- Takes an M6 bolt that clamps two thin carbon plates in the forefoot of a prosthetic foot.
- Datum: the shoulder in the lower plate on which the nut pulls; z up, toward the bolt head.
- Lower plate: its top is at z = 3.2 and its underside near z = -2. The nut must stay inside both faces, and must not touch the upper plate.
- The plate can take a 9.1 mm hole above the shoulder and a pocket 16 × 12.2 mm below it.
- The bolt point reaches z = -1.4. Tightening is 6 N·m, about 5 kN of preload.
- The bolt must tighten from above with no tool on the nut.
- Wet shoes; 4,000 a year.

There is only about 5 mm of plate to hide in, so an ordinary M6 nut with a washer would stand out. I turn a flanged sleeve from stainless steel 316 bar and tap it through.

The flange is 15 mm across and 1.5 mm thick, and spreads the pull over the carbon shoulder. Two flats, 12 mm apart, sit in the pocket and stop the nut turning. The pocket is open below, so the nut is set in epoxy, which holds it until the bolt catches and keeps the steel off the wet carbon.

A 9 mm sleeve rises 2.7 mm above the shoulder and ends about 0.5 mm below the plate's top. The bolt therefore clamps the two plates together, and the upper one does not rest on the nut.

The whole nut is 4.2 mm high, which gives about 0.7 of a diameter of thread. That is short, and is the price of keeping it inside the plate.

The model, in FreeCAD:

```python
"""Sleeve nut. The bearing face of its flange is at z = 0, with the flange below it and the sleeve above."""

import FreeCAD as App
import Part
from FreeCAD import Vector

M6 = 6
NUT_FLANGE_D, NUT_FLANGE_AF, NUT_FLANGE_T, NUT_SLEEVE_D, NUT_H = 15, 12, 1.5, 9, 4.2  # it lies wholly in the lower plate, and ends clear of the upper one
LEAD_IN = 0.4

top, r = NUT_H - NUT_FLANGE_T, NUT_SLEEVE_D / 2
points = [
    (M6 / 2, -NUT_FLANGE_T),
    (NUT_FLANGE_D / 2, -NUT_FLANGE_T),
    (NUT_FLANGE_D / 2, 0),
    (r, 0),
    (r, top - LEAD_IN),
    (r - LEAD_IN, top),
    (M6 / 2, top),
]
profile = Part.Face(Part.makePolygon([Vector(0, y, z) for y, z in points + points[:1]]))
nut = profile.revolve(Vector(0, 0, 0), Vector(0, 0, 1), 360)
flats = Part.makeBox(2 * NUT_FLANGE_D, NUT_FLANGE_AF, 2 * NUT_H, Vector(-NUT_FLANGE_D, -NUT_FLANGE_AF / 2, -NUT_H))

result = nut.common(flats)
Part.show(result)
```
